- Connects a robot's upper-arm tube to a joint housing; one at each end of the tube, 10,000 a year.
- Datum: the end plane of the housing's collar, and the common axis.
- Collar: 105 mm bore, 11.5 mm deep; the housing behind it is 115 mm across. Ten radial M4 × 10 countersunk screws sit 5.15 mm inside the collar's end, the first at 18°, with 3.05 mm of each screw in the collar.
- A 3 mm alignment pin at 0°, 3 mm inside the end, fits a slot in the collar.
- Tube: aluminium, 82 mm outside, 76 mm inside, cut square 25.5 mm from the datum. It never has to come off.
- Load: 150 N·m of bending or torsion at the motor's peak, and about a third more when a brake catches.
- A bundle of wires 4.4 mm thick passes through.
- The housing must come off again for service.

One side has to unscrew and the other never does, so the piece is a threaded spigot at one end and a bonded sleeve at the other, with a flare between.

The spigot is 104.92 mm across, 0.04 mm free on the radius. Its wall of about 6 mm gives the M4 threads one and a half diameters. Under 150 N·m of bending the worst screw carries 2 × 150 / (10 × 0.0525) = 571 N.

The sleeve enters the tube by 20 mm with a 0.1 mm bond line. Bending shears the epoxy with 150,000 / (π × 38² × 20) = 1.7 MPa. The sleeve's 2.4 mm wall sees 15 MPa. A catching brake adds about a third to all three, which they bear easily.

The flare drops from 115 to 82 mm at 45°, with a 15 mm round where it meets the tube's line. The inside follows as a cone, which saves mass. Turning all this from 115 mm bar would make mostly chips, so 6061 is forged near to shape, turned from both sides and drilled in a jig.

The part in FreeCAD (millimetres):

```python
"""Large tube end."""

import FreeCAD as App
import Part
from FreeCAD import Vector
from math import cos, radians, sin, tan

SEAM_FIT = 0.04
LEAD = 0.5  # lead-in chamfers
KEY_D = 3
KEY_IN = 3.5
KEY_DOWN = 3
SINK = 0.25  # countersunk heads lie so far under a collar's face
OUTER, COLLAR, SEAT, LENGTH, COUNT, SCREW, SCREW_LENGTH = 57.5, 55.8, 52.5, 11, 10, 4, 10  # radial screws
UPPER_TUBE_R = 41
UPPER_TUBE_BORE = 38
FLARE_LAND, FLARE_ROUND = 2, 15
FLARE_RUN = 7  # from the flare's foot to the joint with its tube
SPIGOT_WALL, FLARE_INSIDE = 6, 14
TUBE_LAP, LAP_WALL, BOND_LINE = 20, 2.5, 0.1


def tube_end():
    """A spigot for the seam, a flare, and a sleeve that is bonded into the tube; z = 0 is the seam's shoulder."""
    spigot, mouth = SEAT - SEAM_FIT, SEAT - SPIGOT_WALL
    sleeve, bore = UPPER_TUBE_BORE - BOND_LINE, UPPER_TUBE_BORE - LAP_WALL
    flare_foot = FLARE_LAND + OUTER - UPPER_TUBE_R  # the flare runs at 45 degrees
    butt = flare_foot + FLARE_RUN
    top = butt + TUBE_LAP

    # the round between the flare and the tube
    reach = FLARE_ROUND * tan(radians(22.5))
    centre = Vector(UPPER_TUBE_R + FLARE_ROUND, 0, flare_foot + reach)
    start, middle, end = (centre - Vector(cos(radians(a)), 0, sin(radians(a))) * FLARE_ROUND for a in (45, 22.5, 0))

    outside = [(UPPER_TUBE_R, butt), (sleeve, butt), (sleeve, top - LEAD), (sleeve - LEAD, top)]
    inside = [(bore + LEAD, top), (bore, top - LEAD), (bore, 3 + FLARE_INSIDE), (mouth, 3),
              (mouth, LEAD - LENGTH), (mouth + LEAD, -LENGTH)]
    collar = [(spigot - LEAD, -LENGTH), (spigot, LEAD - LENGTH), (spigot, 0), (OUTER, 0), (OUTER, FLARE_LAND)]
    points = [Vector(r, 0, z) for r, z in outside + inside + collar]
    profile = Part.makePolygon([end] + points + [start])
    arc = Part.Arc(start, middle, end).toShape()
    face = Part.Face(Part.Wire(profile.Edges + [arc]))
    return face.revolve(Vector(0, 0, 0), Vector(0, 0, 1), 360)


def screw_holes():
    wall = COLLAR - SINK - SEAT
    depth = SCREW_LENGTH - wall + 1.2
    hole = Part.makeCylinder(SCREW / 2, depth, Vector(SEAT, 0, 0.35 - LENGTH / 2), Vector(-1, 0, 0))
    return [hole.rotated(Vector(0, 0, 0), Vector(0, 0, 1), (k + 0.5) * 360 / COUNT) for k in range(COUNT)]


def key_hole():
    """A reamed hole, with the end of the drill that goes first."""
    d = KEY_D - 0.02
    r, drill_r = d / 2, round(d - 0.2, 1) / 2
    deep = KEY_IN + 0.6
    wall = [(0, 0), (r, 0), (r, KEY_IN), (drill_r, KEY_IN), (drill_r, deep), (0, deep + drill_r * tan(radians(20))), (0, 0)]
    profile = Part.makePolygon([Vector(SEAT - depth, 0, y - KEY_DOWN) for y, depth in wall])
    return Part.Face(profile).revolve(Vector(SEAT, 0, -KEY_DOWN), Vector(1, 0, 0), 360)


result = tube_end().cut(screw_holes() + [key_hole()])
Part.show(result)
```
